The fan of a robot vacuum cleaner must make 1 kPa of suction at 18,000 rpm. Design its rotor, without the front shroud, which is a separate ring welded onto the blades.

Datum: shaft axis = z, with z 0 at the rear face of the rotor's disc, mm. The motor's knurled shaft is 2.3 across and ends at z 7.2. The housing's rear wall lies at z −2.8, and the motor's boss, 10 across, is flush with it. The heads of the motor's two screws, 5 across and centred 8 from the axis, stand on that wall and reach z −0.7. The scroll comes within 25 of the axis at its tongue. The shroud is 48 outside, 1.4 thick, and lies on the blades at z 9.8. Its eye has a lip of radius 10.9 to 12 that dips 1 mm between them. Seen from the inlet, the rotor turns clockwise. It takes 0.006 N m at speed and up to 0.02 N m as it starts, in filtered but slightly dusty air, warmed by the motor. 60,000 a year.

Pressure comes from tip speed. At 48 mm across, the largest that leaves 1 mm to the tongue, the tip runs at 45 m/s. The ideal pressure is 1.2 x 45² = 2.4 kPa, so 1 kPa needs about 40% of it.

Spinning loads the rim with less than 3 MPa, but the rotor must stay stiff and grip a warm shaft, so it is moulded in nylon with 30% glass.

Seven blades, 1.2 mm thick and 8.4 high, trail backward over 52 degrees. Their inner ends start at a radius of 12, so the shroud's lip centres itself between them before welding. The disc is 1.4 mm thick.

The hub is 6 mm across with a blind bore, 0.02 mm under the shaft, and a lead-in. The shaft bottoms in it, which sets the height. The closed tip also takes the gate, so no weld line runs along the bore.

CAD program (CadQuery, mm):

```python
"""Impeller. It turns clockwise, seen from the inlet; the blades trail."""

import math
import cadquery as cq

RIB_DRAFT = 0.6  # degrees, ribs and bosses
IMPELLER_PRESS = 0.02
MOTOR_385 = (27.7, 37.8, 10, 2, 16, 2.3, 12)
IMPELLER_D, EYE_D, BLADES, BLADE_T, BLADE_H, BLADE_WRAP, BLADE_R, DISC_T, DISC_Z = 48, 24, 7, 1.2, 8.4, 52, 36, 1.4, 4.8


def sin(angle):
    return math.sin(math.radians(angle))


def cos(angle):
    return math.cos(math.radians(angle))


tip, shaft, depth = IMPELLER_D / 2 - BLADE_T, MOTOR_385[-2] - IMPELLER_PRESS, MOTOR_385[-1] - DISC_Z
blade = (
    cq.Workplane("XY", origin=(0, 0, DISC_T))
    .moveTo(EYE_D / 2 + BLADE_T / 2, 0)
    .radiusArc((tip * cos(BLADE_WRAP), tip * sin(BLADE_WRAP)), -BLADE_R)
    .offset2D(BLADE_T / 2)
    .extrude(BLADE_H, taper=RIB_DRAFT)
)

impeller = (
    cq.Workplane("XY")
    .circle(IMPELLER_D / 2)
    .extrude(DISC_T)
    .union(cq.Workplane("XY", origin=(0, 0, DISC_T)).circle(3).extrude(BLADE_H, taper=3))
    .union(cq.Workplane("XY").circle(3).extrude(-1.8))
)
for k in range(BLADES):
    impeller = impeller.union(blade.rotate((0, 0, 0), (0, 0, 1), k * 360 / BLADES))

bore = (
    cq.Workplane("XZ")
    .polyline([(0, -1.8), (shaft / 2 + 0.3, -1.8), (shaft / 2, -1.2), (shaft / 2, depth), (0, depth)])
    .close()
    .revolve(360, (0, 0), (0, 1))
)
impeller = impeller.cut(bore)  # blind, with a lead-in; the shaft bottoms in it

result = impeller
```
